Sixty a year of a bearing support for the idle end of a swinging arm inside a vehicle box. The arm is driven at its other end, so mainly radial load arrives here: about 1.2 kN at a 10 g shock, in any direction.

Positions are from the arm's axis:

- Ball bearing 15 x 28 x 7 mm, which has to be located towards the arm. The axle has a 19 mm shoulder on that side.
- Front wall: inner face 64.6 mm in front of the axis, with two M6 screws 67.4 and 97.4 mm above it, reaching 12 mm past the face.
- The arm's outer face turns 5 mm from the support's inner face.
- Range -40 to +49 °C; damp air when the box is open.

The wall's screws sit well above the bearing, so the piece becomes a plate with a tall foot and a sloping edge down to the bearing. The foot runs from 22 mm below the axis to 104 mm above.

The worst case is a 1.2 kN pull away from the wall and about 32° upward, square to the 122.4 mm line from the foot's top end to the axis. The plate then levers on its top end, and the lower M6 takes about 1,200 x 122.4 / 37.7 = 3.9 kN, on 12 mm of thread.

The plate is 12 mm thick. The bearing presses into a 27.98 mm bore from the outside and stops on a 2 mm shoulder on the arm's side. A 25 mm hole through that shoulder clears the axle's 19 mm collar. At least 8 mm of metal surrounds the bearing.

6061-T6 is milled in two set-ups, the wall threads are drilled in a jig, and the finish is anodised.

The part in FreeCAD (millimetres):

```python
"""Left bracket. The origin is on the arm's axis, in the face towards the arm; x points away from the front wall, y down and z away from the arm."""

import math
import FreeCAD as App
import Part
from FreeCAD import Vector

X, Z = Vector(1, 0, 0), Vector(0, 0, 1)
PITCH = 1  # M6
PRESS = 0.02
LEAD = 0.4  # lead-in chamfer
DEPTH = 650
END_WALL = 8
IN_Y = DEPTH / 2 - END_WALL
PITCH_Y, PITCH_Z = -182, 417
ARM = 150
ARM_ANGLE = 62
SWING_Y, SWING_Z = PITCH_Y - ARM * math.cos(math.radians(ARM_ANGLE)), PITCH_Z - ARM * math.sin(math.radians(ARM_ANGLE))
BRACKET_THICK = 12
STOP_SCREWS = (352, 382)  # heights of the M6 x 20 screws


def outline(points):
    """A closed outline."""
    ring = [Vector(x, y, 0) for x, y, r in points]
    return Part.Face(Part.makePolygon(ring + ring[:1]))


def bored(d, z0, z1):
    """A close bore, with a lead-in at its upper mouth."""
    bore = Part.makeCylinder(d / 2, z1 - z0, Vector(0, 0, z0))
    lead_in = Part.makeCone(d / 2, d / 2 + LEAD, LEAD, Vector(0, 0, z1 - LEAD))
    return bore.fuse(lead_in)


WALL_OFF = -IN_Y - SWING_Y  # the front wall, from the swing axis

# x, y and corner radius
points = [(WALL_OFF, 22, 0), (24, 22, 22), (24, -22, 20), (WALL_OFF + 24, -104, 6), (WALL_OFF, -104, 0)]
bracket = outline(points).extrude(Z * BRACKET_THICK)
for x, y, r in points:
    if r:
        middle = Vector(x, y, BRACKET_THICK / 2)
        corner = [e for e in bracket.Edges if e.CenterOfMass.distanceToPoint(middle) < 0.01]
        bracket = bracket.makeFillet(r, corner)

bracket = bracket.cut(Part.makeCylinder(25 / 2, BRACKET_THICK))
bracket = bracket.cut(bored(28 - PRESS, 2, BRACKET_THICK))  # bearing 6902

# Threads for the stop screws, drilled past their tips
for height in STOP_SCREWS:
    seat = Vector(-DEPTH / 2 - SWING_Y, SWING_Z - height, BRACKET_THICK / 2)
    bracket = bracket.cut(Part.makeCylinder(6 / 2, 20 + 3.5 * PITCH, seat, X))

result = bracket.removeSplitter()
Part.show(result)
```
